Enclose and locate the gears of a right-angle gearmotor, in oil. x runs from the output axis to the motor, y from mid-width, z up from the lower feet.

- Output shaft: along y, z 150. Bearings 100 × 18, inner faces y ±40. Torque plates at y ±76: spigot 100, six M10 on 120.
- Intermediate shaft: along y, x 25, z 65. 47 mm bearings from y ±47.25.
- Bevel pinion: along x, z 65. 47 mm cups at x 77.5–89 and 95–106.5, thrusting toward each other.
- Motor adapter: face x 174, spigot 116 at z 122, eight M8. Its lobe, radius 32 at z 65, closes the lower end of the opening, through which the bevel pinion's second bearing goes in.
- Output wheel, 142 × 34, enters from above; the cover is 190 × 95.
- M12 feet at y ±60: x −60 and 95 on z 0 and 250; z 40 and 210 on x −100.
- Oil plugs, M16 × 1.5: two a side at x 142.5, z 70 and 125, seated at y ±68.5; a drain facing the motor at y 54, z 16.5, seated at x 187.

Jams reach 600 N m. Seats must lie within 0.05. Splashes outside; 400 a year.

Three shafts, one of them square to the others, held within 0.05 mm call for one stiff body. I sand-cast it in iron on a core, then mill and bore it.

The body is 145 wide, with bosses out to the torque-plate faces. Inside, a bridge 30 long carries the bevel pinion in a round boss of 63, which leaves 8 mm of iron round the 47 bore. Ribs tie it to the side walls. Two circlip grooves lie between its cups and take their thrust, so the bore runs straight through. The output and intermediate bores have their grooves outside the bearings for the same reason.

The top opening, 164 × 69, passes the output wheel. Four pockets a side expose the foot bolts, each with a milled flat for its washer. The two upper flats nearest the motor leave just under 3 mm of iron below the recess behind the cover, which I accept. The feet, bosses, cover seat and motor face carry 3 mm of stock for milling. Only the seat for the adapter's lobe, at the foot of the motor face, is milled deeper: about 10 mm into the ledge.

CAD program (CadQuery, mm):

```python
"""Gear housing."""

import math
import cadquery as cq

OUTPUT_Z = 150
MOTOR_Z = 122
LAY_X, LAY_Z = 25, 65  # the intermediate shaft; the bevel pinion's axis meets it at y = 0
FIRST_CENTRES = MOTOR_Z - LAY_Z
LEAD = 0.8  # lead-in chamfer
DRAFT = 1
PITCH = {3: 0.5, 4: 0.7, 5: 0.8, 6: 1, 8: 1.25, 10: 1.5, 16: 1.5}
DRILL_POINT = 140
BORE_CLIP = {47: (49.5, 1.75, 1.85, 4.4), 62: (65, 2, 2.15, 5.5), 100: (103.5, 3, 3.15, 8.4)}  # DIN 472: groove, ring, groove's width, ring's width
HALF_WIDTH = 72.5
HEIGHT, END_X, NOSE_X = 250, -100, 191
WALL_X, BASE_Z, RAIL_Z, BACK_X, NOSE_Z = -93, 4, 245, 168, 29
FACE_X, FACE_Z = 174, (47.5, 195)  # the motor face
LEDGE_X, LEDGE_Z, LEDGE_GAP, LEDGE_FLOOR = 183, 45, 72, 31.5
IRON_STOCK = 3
FOOT_X, FOOT_Y, END_FOOT_Z, FOOT_HOLE = (-60, 95), 60, (40, 210), 14
PAD, END_PAD, FOOT_THICK = 36, 40, 20
NUT_FLAT, NUT_FLAT_R, NUT_FLAT_Y, NUT_FLAT_SINK = 26, 6, 46.5, 1  # a milled flat for the M12 washer behind each foot hole
GROOVE_Z, GROOVE_DEPTH, GROOVE_START = (91, 125, 159), 2, 6
POCKET, POCKET_FLOOR, POCKET_Y, POCKET_SHIFT = 60, 40, 41, 7
POCKET_X, POCKET_Z = (-51, 89), (46, 201)
BOSS_D, BOSS_Y = 142, 76
OUTPUT_BORE = 100
BOSS_CIRCLE, BOSS_THREAD = 120, 18  # six M10 for a flange or torque plate
LAY_BORE = 47
ROOM_X, ROOM_Z, ROOM_Y, BAY_Y, RING_BAY_Y, WHEEL_BAY_Y = (-86, 155.5), (11, 224), 35, 65, 49, 39.5
BRIDGE_X, BRIDGE_Z = (77, 107), (34, 96)  # carries the bevel pinion
BRIDGE_BOSS_D, BRIDGE_RIB_Z, BRIDGE_WEB = 63, (55, 71), 12  # it is cored to a round boss, held on each side by a rib with a web under it
BRIDGE_RIB_RISE = 10  # the rib climbs along the pocket's slope to the thick side wall, which feeds it as it freezes
HATCH_X = 82
SEAT_Z, CHANNEL_Y, SEAT_END, RECESS_Z, RECESS_BLEND = 240, 48.5, 99, (232.5, 235.5), 3
RECESS_Y = CHANNEL_Y + 0.5
INPUT_BORE, KEYHOLE_R = 116, 25
PLUG_X, PLUG_Z, PLUG_SPOT, PLUG_SEAT_Y, PLUG_WALL_Y = 142.5, (70, 125), 23, 68.5, 58
DRAIN_X, DRAIN_Y, DRAIN_Z, DRAIN_THREAD, DRAIN_DEPTH = 187, 54, 16.5, 13, 37  # level with the floor of the oil room, at the nose's corner, where a key swings 90 degrees
COVER_SCREWS = [(x, s * y) for x, y in ((-88, 30), (-30, 41.5), (30, 41.5), (88, 30)) for s in (-1, 1)]
COVER_THREAD = 10.5
ADAPTER_SCREWS = [(71 * math.cos(math.radians(a)), 71 * math.sin(math.radians(a))) for a in (-22.5, 22.5, 67.5, 112.5, 157.5, 202.5)] + [(-45, -58), (45, -58)]
ADAPTER_THREAD = 12.5
OUTPUT_BEARING, OUTPUT_BEARING_Y = (65, 100, 18), 40  # 6013
LAY_BEARING, LAY_BEARING_Y, SHIM = (20, 47, 15.25, 14, 12), 47.25, 0.5  # 30204: bore, outside, width, cone, cup
PINION_BEARING, PINION_BEARING_AT = (25, 47, 15, 15, 11.5), (49, 70)  # 32005, from the cones' apex
OUTPUT_CLIP_Y = OUTPUT_BEARING_Y + OUTPUT_BEARING[2] + SHIM
LAY_CLIP_Y = LAY_BEARING_Y + LAY_BEARING[2] + SHIM


def tan(degrees):
    return math.tan(math.radians(degrees))


def polar(radius, degrees):
    return radius * math.cos(math.radians(degrees)), radius * math.sin(math.radians(degrees))


def along_x(x, z=MOTOR_Z, y=0, way=1):
    """A place on an axis parallel to the motor's: the piece's z points along +x (or -x), its y up."""
    return cq.Plane(origin=(x, y, z), xDir=(0, way, 0), normal=(way, 0, 0))


def along_y(y, x=0, z=OUTPUT_Z, way=1):
    """A place on an axis parallel to the output's: the piece's z points along +y (or -y)."""
    return cq.Plane(origin=(x, y, z), xDir=(1, 0, 0), normal=(0, way, 0))


def placed(piece, *planes):
    """The piece, once on each plane."""
    return cq.Compound.makeCompound([piece.moved(cq.Location(plane)) for plane in planes])


def turned(profile):
    """The solid of an outline of (radius, z) points, revolved about z."""
    return cq.Workplane("XZ").polyline(profile).close().revolve(360, (0, 0, 0), (0, 1, 0)).val()


def solid(outside):
    return turned([(0, outside[0][1]), *outside, (0, outside[-1][1])])


def drill_depth(d, thread):
    return thread + 2 * PITCH[d]


def drilled_hole(d, depth):
    """A blind hole down from z = 0, with the drill's point."""
    return turned([(0, 1), (d / 2, 1), (d / 2, -depth), (0, -depth - d / 2 / tan(DRILL_POINT / 2))])


def tapped_hole(d, thread):
    """A blind tapped hole down from z = 0: the thread, and the core hole beyond it."""
    core, depth = (d - PITCH[d]) / 2, drill_depth(d, thread)
    return turned([(0, 1), (d / 2, 1), (d / 2, -thread), (core, -thread), (core, -depth), (0, -depth - core / tan(DRILL_POINT / 2))])


def rounded(outline, radius):
    face = cq.Face.makeFromWires(outline)
    return face.fillet2D(radius, face.Vertices()).outerWire()


def window(x0, x1, y0, y1, radius):
    return rounded(cq.Wire.makePolygon([(x0, y0), (x1, y0), (x1, y1), (x0, y1)], close=True), radius)


def side_on(outline, y):
    """An outline of (x, z) points, set at a distance y in front of the parting plane."""
    return outline.moved(cq.Location(cq.Plane.named("XZ", (0, -y, 0))))


def drafted(outline, y, depth, draft):
    """An outline seen from the side, extruded outward from y and narrowing by the draft."""
    end = outline.offset2D(-depth * tan(draft), "intersection")[0]
    return cq.Workplane(obj=cq.Solid.makeLoft([side_on(outline, y), side_on(end, y + depth)]))


def straight(outline, plane, depth):
    """An outline extruded from a plane without draft."""
    prism = cq.Solid.extrudeLinear(outline, [], cq.Vector(0, 0, depth))
    return cq.Workplane(obj=prism.moved(cq.Location(plane)))


def side_outline():
    """The casting seen from the side, with stock on its pads and on the motor face."""
    low, high, end, face = -IRON_STOCK, HEIGHT + IRON_STOCK, END_X - IRON_STOCK, FACE_X + IRON_STOCK
    points = [(WALL_X, BASE_Z)]
    for x in FOOT_X:
        points += [(x - PAD / 2, BASE_Z), (x - PAD / 2, low), (x + PAD / 2, low), (x + PAD / 2, BASE_Z)]
    points += [(NOSE_X - 1, BASE_Z), (NOSE_X - 1, NOSE_Z), (LEDGE_X, NOSE_Z), (LEDGE_X, LEDGE_Z), (face, LEDGE_Z), (face, FACE_Z[1]), (BACK_X, FACE_Z[1]), (BACK_X, RAIL_Z)]
    for x in FOOT_X[::-1]:
        points += [(x + PAD / 2, RAIL_Z), (x + PAD / 2, high), (x - PAD / 2, high), (x - PAD / 2, RAIL_Z)]
    points += [(WALL_X, RAIL_Z)]
    for z in END_FOOT_Z[::-1]:
        points += [(WALL_X, z + END_PAD / 2), (end, z + END_PAD / 2), (end, z - END_PAD / 2), (WALL_X, z - END_PAD / 2)]
    outline = cq.Wire.makePolygon(points, close=True)
    return rounded(outline.offset2D(HALF_WIDTH * tan(DRAFT), "intersection")[0], 2)


def side_pocket(x, z):
    """A pocket for a foot bolt's nut: steep toward its corner of the housing, sloped toward the middle."""
    u, v = x + math.copysign(POCKET_SHIFT, x), z + math.copysign(POCKET_SHIFT, z - MOTOR_Z)
    mouth, floor = POCKET / 2, POCKET_FLOOR / 2
    return cq.Solid.makeLoft(
        [
            side_on(window(x - mouth, x + mouth, z - mouth, z + mouth, 3), HALF_WIDTH),
            side_on(window(u - floor, u + floor, v - floor, v + floor, 3), POCKET_Y),
        ],
        True,
    )


def nut_flats():
    """The flat behind each foot hole, seen from the side: (x, z, the way it faces). The two nearest the motor have raised seats; the others are sunk into the pockets' walls."""
    reach = POCKET / 2 + NUT_FLAT_SINK
    lower = [(FOOT_X[0], POCKET_Z[0] - reach, 90), (FOOT_X[1], FOOT_THICK, 90)]
    upper = [(FOOT_X[0], POCKET_Z[1] + reach, 270), (FOOT_X[1], HEIGHT - FOOT_THICK, 270)]
    return lower + upper + [(POCKET_X[0] - reach, z, 0) for z in END_FOOT_Z]


def housing_skin():
    """The outside as the mould forms it, parted at y = 0."""
    half = drafted(side_outline(), 0, HALF_WIDTH, DRAFT)
    for x in POCKET_X:
        for z in POCKET_Z:
            half = half.cut(side_pocket(x, z))
    for z, way in ((FOOT_THICK - 5, 1), (HEIGHT - FOOT_THICK + 5, -1)):  # the raised seats of the foot bolts
        x, wide, narrow, rise = FOOT_X[1], 20, 20 - 14.4 / tan(65), way * 7.2
        seat = cq.Wire.makePolygon([(x - wide, z - rise), (x + wide, z - rise), (x + narrow, z + rise), (x - narrow, z + rise)], close=True)
        half = half.union(drafted(seat, POCKET_Y - 1, HALF_WIDTH - POCKET_Y, 1.5))
    boss = solid([(BOSS_D / 2 + (BOSS_Y - POCKET_Y + 1) * tan(2), 0), (BOSS_D / 2 - IRON_STOCK * tan(2), BOSS_Y + IRON_STOCK - POCKET_Y + 1)])
    half = half.union(placed(boss, along_y(1 - POCKET_Y, way=-1)))  # the output boss
    for z in GROOVE_Z:  # the end wall's grooves
        sections = []
        for y, width in ((GROOVE_START, 2), (HALF_WIDTH, 4)):
            floor = WALL_X + GROOVE_DEPTH - (HALF_WIDTH - y) * tan(DRAFT)
            points = [(floor, z - width / 2), (floor, z + width / 2), (floor - 3, z + width / 2 + 2), (floor - 3, z - width / 2 - 2)]
            sections.append(side_on(cq.Wire.makePolygon(points, close=True), y))
        half = half.cut(cq.Solid.makeLoft(sections, True))
    return half.mirror("XZ", union=True)


def bay(outline, reach):
    """A hollow in the side wall, from just inside the oil room's side out to reach, with a rounded floor."""
    return drafted(outline, ROOM_Y - 5, reach - ROOM_Y + 5, 1.5).faces("<Y").edges().fillet(3)


def ring_bays():
    """The side wall is hollowed between the four pockets, all round the two bearing bosses."""
    left, right, low, high, z0, z1, x0, x1 = -27, 65, 71, 176, ROOM_Z[0] + 1.3, ROOM_Z[1] - 1.3, ROOM_X[0] + 0.5, 132
    points = [(left, z0), (right, z0), (right, low), (x1, low), (x1, high), (right, high), (right, z1), (left, z1), (left, high), (x0, high), (x0, low), (left, low)]
    sketch = (
        cq.Sketch()
        .polygon([*points, points[0]])
        .push([(0, OUTPUT_Z)])
        .circle(OUTPUT_BORE / 2 + 7, mode="s")
        .reset()
        .push([(LAY_X, LAY_Z)])
        .circle(LAY_BORE / 2 + 8.5, mode="s")
        .reset()
        .push([(LAY_X * 0.64, OUTPUT_Z + (LAY_Z - OUTPUT_Z) * 0.64)])  # the web between them
        .rect(40, 24, math.degrees(math.atan2(LAY_X, OUTPUT_Z - LAY_Z)), mode="s")
        .reset()
        .clean()
        .vertices()
        .fillet(4)
    )
    return [face.outerWire() for face in sketch.reset().faces().vals()]


def bridge_reliefs():
    """What the core takes out of the bridge's corners on one side, so that it freezes with the walls that feed it"""
    (x0, x1), (z0, z1), (under, over) = BRIDGE_X, BRIDGE_Z, BRIDGE_RIB_Z
    boss = cq.Workplane(along_x(x0 - 2, LAY_Z)).circle(BRIDGE_BOSS_D / 2).extrude(x1 - x0 + 4)
    reliefs = straight(window(-ROOM_Y, -1, over + 1, z1 + 10, 1), along_x(x0 - 2, 0), x1 - x0 + 4).cut(boss)  # over the rib, right through
    corner = (
        cq.Sketch()
        .polygon([(0.3 - ROOM_Y, z0 - 10), (-1, z0 - 10), (-1, under), (0.3 - ROOM_Y, under), (0.3 - ROOM_Y, z0 - 10)])
        .push([(0, LAY_Z)])
        .circle(BRIDGE_BOSS_D / 2, mode="s")
        .reset()
        .vertices(">Y")
        .fillet(2.4)
        .reset()
    )
    for way in (-1, 1):  # under it, from both faces to the web
        reliefs = reliefs.union(
            cq.Workplane(along_x((x0 + x1 + way * BRIDGE_WEB) / 2, 0))
            .placeSketch(corner)
            .extrude(way * (x1 - x0 - BRIDGE_WEB + 4) / 2)
            .faces("<X" if way > 0 else ">X")
            .edges()
            .fillet(2)
        )
    return reliefs


def hatch():
    """The opening under the cover."""
    return window(-HATCH_X, HATCH_X, 0.5 - ROOM_Y, ROOM_Y - 0.5, 8)


def keyhole(x, depth, grow=0.0):
    """The opening toward the motor: round for the adapter's spigot, with a lobe in line with the bevel pinion."""
    return (
        cq.Workplane(along_x(x))
        .circle(INPUT_BORE / 2 + grow)
        .extrude(depth)
        .moveTo(0, -FIRST_CENTRES)
        .circle(KEYHOLE_R + grow)
        .extrude(depth)
    )


def housing_room():
    """All that the core forms: the oil room with its bays, the cored bores and the channel on top."""
    (x0, x1), (z0, z1) = ROOM_X, ROOM_Z
    chamber, low, high = POCKET_X[1] + POCKET / 2 + 6, POCKET_Z[0] + POCKET / 2 + 6, POCKET_Z[1] - POCKET / 2 - 6
    between = POCKET_X[0] + POCKET / 2 + 6, POCKET_X[1] - POCKET / 2 - 6
    half = drafted(window(x0, x1, z0, z1, 8), 0, ROOM_Y, DRAFT).faces("<Y").edges().fillet(3)
    half = half.cut(drafted(window(*BRIDGE_X, *BRIDGE_Z, 5), 0, ROOM_Y, -DRAFT))
    half = half.union(bridge_reliefs())
    half = half.union(bay(window(-32, 71, z0 + 1, z1 - 1, 8), WHEEL_BAY_Y))  # the bevel wheel goes down here
    for outline in ring_bays():
        half = half.union(bay(outline, RING_BAY_Y))
    rib = BRIDGE_RIB_Z[1]
    half = half.cut(
        cq.Workplane(along_x(BRIDGE_X[0], 0))
        .polyline([(1 - ROOM_Y, rib - 1), (1 - ROOM_Y, rib), (-RING_BAY_Y - 1, rib + BRIDGE_RIB_RISE), (-RING_BAY_Y - 1, rib - 1)])
        .close()
        .extrude(BRIDGE_X[1] - BRIDGE_X[0])
    )
    half = half.union(bay(window(*between, z0 + 1.5, LAY_Z - 31, 6), BAY_Y))
    half = half.union(bay(window(x0 + 1, -69, low, high, 6), BAY_Y))
    half = half.union(bay(window(69, chamber + 3, low + 16, high, 6), BAY_Y))
    half = half.union(bay(window(chamber, x1 - 1, z0 + 1, z1 - 1, 6), PLUG_WALL_Y))
    half = half.union(bay(window(chamber + 0.6, x1 - 1.6, PLUG_Z[1] + 17, z1 - 1.6, 6), BAY_Y - 0.5))
    half = half.union(bay(window(chamber + 0.6, x1 - 1.6, z0 + 1.6, PLUG_Z[0] - 17, 6), BAY_Y - 0.5))
    for x, z, bore in ((0, OUTPUT_Z, OUTPUT_BORE), (LAY_X, LAY_Z, LAY_BORE)):
        r = bore / 2 - IRON_STOCK + 0.5
        half = half.union(placed(solid([(r, 0), (r - BOSS_Y * tan(DRAFT), BOSS_Y)]), along_y(-ROOM_Y, x, z, -1)))
    room = half.mirror("XZ", union=True)

    recess = (  # crowned, behind the cover
        cq.Workplane("YZ", origin=(SEAT_END, 0, 0))
        .moveTo(-RECESS_Y, RECESS_Z[0])
        .threePointArc((0, RECESS_Z[1]), (RECESS_Y, RECESS_Z[0]))
        .lineTo(RECESS_Y, HEIGHT + 10)
        .lineTo(-RECESS_Y, HEIGHT + 10)
        .close()
        .extrude(FACE_X - SEAT_END)
        .edges()
        .filter(lambda e: e.Center().z < SEAT_Z and e.Center().x < FACE_X - 1)
        .fillet(RECESS_BLEND)
    )
    channel = cq.Workplane("XY", origin=(0, 0, SEAT_Z + IRON_STOCK)).box(2 * SEAT_END + 20, 2 * (CHANNEL_Y - 2), 20, centered=(True, True, False))
    return (
        room.union(straight(hatch(), cq.Plane.named("XY", (0, 0, z1 - 10)), HEIGHT - z1 + 20))
        .union(channel)
        .union(recess)
        .union(keyhole(x1 - 5, NOSE_X - x1 + 10, -IRON_STOCK))
        .union(cq.Workplane(along_x(BRIDGE_X[0] - 2, LAY_Z)).circle(LAY_BORE / 2 - IRON_STOCK).extrude(BRIDGE_X[1] - BRIDGE_X[0] + 4))
    )


def bridge_grooves():
    """Where the two circlip grooves in the bridge begin, in x. Each cup presses its ring against the land between them."""
    _, ring, width, _ = BORE_CLIP[LAY_BORE]
    return LAY_X + PINION_BEARING_AT[0] + PINION_BEARING[2] + ring - width, LAY_X + PINION_BEARING_AT[1] - ring


def bridge_bore():
    """The seat of the bevel pinion's bearings, with a lead-in at each cast face; in the product's x."""
    r, (x0, x1), over = LAY_BORE / 2, BRIDGE_X, 0.5
    return [(r + LEAD + over, x0 - 2), (r + LEAD + over, x0 - over), (r, x0 + LEAD), (r, x1 - LEAD), (r + LEAD + over, x1 + over), (r + LEAD + over, x1 + 2)]


def bearing_bore(d, mouth, clip_at):
    """A through bore along z with a lead-in and a circlip groove at each end."""
    groove, ring, width, _ = BORE_CLIP[d]
    inner = clip_at + ring - width
    half = [(d / 2, inner), (groove / 2, inner), (groove / 2, inner + width), (d / 2, inner + width)]
    half += [(d / 2, mouth - LEAD), (d / 2 + LEAD, mouth), (d / 2 + LEAD, BOSS_Y + 5)]
    return solid([(r, -z) for r, z in half[::-1]] + half)


housing = housing_skin().cut(housing_room())

# feet on three faces, and the two bosses
housing = housing.intersect(cq.Workplane("XY", origin=(END_X, 0, 0)).box(400, 2 * BOSS_Y, HEIGHT, centered=(False, True, False)))

# the cover's seat
housing = housing.cut(cq.Workplane("XY", origin=(0, 0, SEAT_Z)).box(2 * SEAT_END + 2, 2 * CHANNEL_Y, 20, centered=(True, True, False)))

# the motor face
housing = housing.cut(
    straight(window(-100, 100, FACE_Z[0], FACE_Z[1] + 10, 1), along_x(FACE_X, 0), 20)
    .union(straight(window(-LEDGE_GAP / 2, LEDGE_GAP / 2, LEDGE_FLOOR, MOTOR_Z, 10), along_x(FACE_X, 0), 20))
)
housing = housing.cut(keyhole(FACE_X, ROOM_X[1] - FACE_X - 2))
housing = housing.cut(placed(solid([(INPUT_BORE / 2 - 1, -LEAD - 1), (INPUT_BORE / 2 + LEAD, 0)]), along_x(FACE_X)))
housing = housing.cut(placed(tapped_hole(8, ADAPTER_THREAD), *[along_x(FACE_X, MOTOR_Z + z, y) for y, z in ADAPTER_SCREWS]))

housing = housing.cut(placed(solid(bridge_bore()), along_x(0, LAY_Z)))
for x in bridge_grooves():
    housing = housing.cut(cq.Workplane(along_x(x, LAY_Z)).circle(BORE_CLIP[LAY_BORE][0] / 2).extrude(BORE_CLIP[LAY_BORE][2]))
housing = housing.cut(placed(bearing_bore(OUTPUT_BORE, BOSS_Y, OUTPUT_CLIP_Y), along_y(0)))
housing = housing.cut(placed(bearing_bore(LAY_BORE, HALF_WIDTH, LAY_CLIP_Y), along_y(0, LAY_X, LAY_Z)))

for side in (-1, 1):
    circle = [polar(BOSS_CIRCLE / 2, 60 * i) for i in range(6)]
    housing = housing.cut(placed(tapped_hole(10, BOSS_THREAD), *[along_y(side * BOSS_Y, x, OUTPUT_Z + z, side) for x, z in circle]))
    for z in PLUG_Z:
        seat = along_y(side * PLUG_SEAT_Y, PLUG_X, z, side)
        housing = housing.cut(cq.Workplane(seat).circle(PLUG_SPOT / 2).extrude(10))
        housing = housing.cut(cq.Workplane(seat).circle(8).extrude(-(PLUG_SEAT_Y - PLUG_WALL_Y + 4)))
    for z, way in ((HEIGHT, -1), (0, 1)):
        housing = housing.cut(
            cq.Workplane("XY", origin=(0, 0, z))
            .pushPoints([(x, side * FOOT_Y) for x in FOOT_X])
            .circle(FOOT_HOLE / 2)
            .extrude(way * (FOOT_THICK + 4))
        )
    housing = housing.cut(
        cq.Workplane(along_x(END_X, 0))
        .pushPoints([(side * FOOT_Y, z) for z in END_FOOT_Z])
        .circle(FOOT_HOLE / 2)
        .extrude(FOOT_THICK + 4)
    )
    flats = cq.Workplane("XZ", origin=(0, -side * NUT_FLAT_Y, 0))
    for x, z, way in nut_flats():
        dx, dz = polar(NUT_FLAT_R, way)
        flats = (
            flats.pushPoints([(x + dx, z + dz)])
            .slot2D(NUT_FLAT + 2 * NUT_FLAT_R, 2 * NUT_FLAT_R, way + 90)
            .extrude(side * (BOSS_Y - NUT_FLAT_Y))
        )
    housing = housing.cut(flats)

drain = along_x(DRAIN_X, DRAIN_Z, DRAIN_Y)
housing = housing.cut(cq.Workplane(drain).circle(PLUG_SPOT / 2).extrude(10))
housing = housing.cut(placed(tapped_hole(16, DRAIN_THREAD), drain))
housing = housing.cut(placed(drilled_hole(16 - PITCH[16], DRAIN_DEPTH), drain))

housing = housing.cut(placed(tapped_hole(6, COVER_THREAD), *[cq.Plane.named("XY", (x, y, SEAT_Z)) for x, y in COVER_SCREWS]))

result = housing
```
